We need a support for the moving end of an energy chain. It rides up and down with the saddle, close beside the column.

Datum: x outward from the column's side face, y back from the rear edge of the saddle's steel cheek, z up from the saddle's middle.
- The cheek is 12 mm thick, x = 18 to 30, and ends at z = 320.
- The chain's bracket hangs on a plate 60 mm high. Its inner face is at x = 38, from z = 965 to 1025, and it runs back to y = 80.
- Bracket, chain and lines weigh 10 kg and pull at x = 120, y = −240. Travel shakes them sideways at up to 4 m/s².
- Free room on the way: x = 0 to 60, y = −5 to 94.

Sway at the top should stay below 1 mm. The order is for 40 a year.

The room beside the column is a narrow slot, and only two ends have to be joined, so a plain flat bar is enough: 60 x 20 mm S355, sawn to 1025 mm.

It stands against the cheek's rear edge from the saddle's middle upward. That gives 320 mm of weld and leaves 705 mm free. The bar fills x = 18 to 38, so the bracket's plate lies flat on its outer face and the column is 18 mm away.

The deep side points front to back, where the load hangs furthest out: 98 N x 0.27 m = 26 N m, about 2 MPa. Sideways the 20 mm must do. A force of 10 kg x 4 m/s² = 40 N, some 675 mm above the cheek, bends it by 40 x 675³ / (3 x 210,000 x 40,000) = 0.49 mm. The bar's own free length weighs 6.6 kg and is shaken with 27 N, which adds 27 x 705³ / (8 x 210,000 x 40,000) = 0.14 mm. At the very top that makes some 0.65 mm, below the 1 mm allowed.

The model, in OpenSCAD:

```openscad
// Chain upright. x = 0 is its outer face, at x = 38 in the brief; y and z are the brief's.

$fn = 96;

CHAIN_ARM_Z = [3825, 3885];
UPRIGHT = [20, 60];
SADDLE_Z = 2860;

thick = CHAIN_ARM_Z[1] - SADDLE_Z;

translate([-UPRIGHT[0], 0, 0])
    cube([UPRIGHT[0], UPRIGHT[1], thick]);
```
